This is the shoulder beam of a table-top robot. It lies across the top of a mast and carries an arm near each end.

Measured from the beam's middle:
- The mast is 20 x 20 mm, with an M5 thread 14 mm deep in the centre of its top face.
- A plate on the rear faces of mast and beam takes one M5 screw at the middle of the beam and keeps it from turning.
- An arm plate lies under each side, with M5 screws at 52 and 108 mm. The shoulders are at 94 mm.
- Servo leads run along the rear face, from 34 to 60 mm on each side, and should not hang loose.
- Each arm weighs about 4.5 N with its load, and twists the beam with up to 0.9 N m.
- Users may shift the arms or add sensors.

Twenty are needed a year, for indoor use.

The arms should be movable and the leads need a channel. Slotted 20 x 20 profile in 6063-T6 gives both: the lower slot takes the arm plates' nuts, and the rear slot takes the leads, under a snap-in cover strip 24 mm long on each side, and the plate that stops the beam turning. I saw it square at 240 mm, which leaves 12 mm beyond the outer arm screw.

One M5 screw goes down through the middle into the mast. Its head can't bear on the slot's lips, which are only 1.5 mm thick. A seat 10 mm across is therefore milled 6.5 mm deep, just past the slot's floor at 6.1 mm, so that the head clamps the core. That leaves 13.5 mm under the head; an M5 x 25 screw then reaches 11.5 mm into the mast's 14 mm thread.

The seat and its 5.5 mm hole are the only machining, done in one set-up. The bar is then deburred and anodised.

The part in CadQuery (millimetres):

```python
"""Crossbar, about its middle: it runs along z, and its top faces +x."""

import cadquery as cq

M5_HOLE = 5.5
PROFILE, PROFILE_R, PROFILE_BORE = 20, 1.5, 4.2
SLOT, SLOT_LIP, SLOT_ROOM, SLOT_SIDE, SLOT_DEPTH, SLOT_FLOOR = 6, 1.5, 12, 2.9, 6.1, 5.8
CROSSBAR_L = 240
MAST_SCREW_SEAT = 10
MAST_SCREW_DEPTH = 6.5


def side(x):
    """The workplane at x that looks towards +x; its axes are y and z."""
    return cq.Workplane("YZ", origin=(x, 0, 0))


def mirrored(half):
    """A closed outline from the half of it that has x > 0."""
    return half + [(-x, y) for x, y in reversed(half)]


def profile(length):
    face = PROFILE / 2
    slot = mirrored([(SLOT / 2, face + 1), (SLOT / 2, face - SLOT_LIP), (SLOT_ROOM / 2, face - SLOT_LIP), (SLOT_ROOM / 2, face - SLOT_SIDE), (SLOT_FLOOR / 2, face - SLOT_DEPTH)])
    groove = cq.Workplane("XY").polyline(slot).close().extrude(length / 2, both=True)
    body = (
        cq.Workplane("XY")
        .box(PROFILE, PROFILE, length)
        .edges("|Z")
        .fillet(PROFILE_R)
        .faces(">Z")
        .workplane(origin=(0, 0, 0))
        .hole(PROFILE_BORE)
    )
    for angle in (0, 90, 180, 270):
        body = body.cut(groove.rotate((0, 0, 0), (0, 0, 1), angle))
    return body


bar = (
    profile(CROSSBAR_L)
    .copyWorkplane(side(PROFILE / 2))
    .cboreHole(M5_HOLE, MAST_SCREW_SEAT, MAST_SCREW_DEPTH)
)

result = bar
```
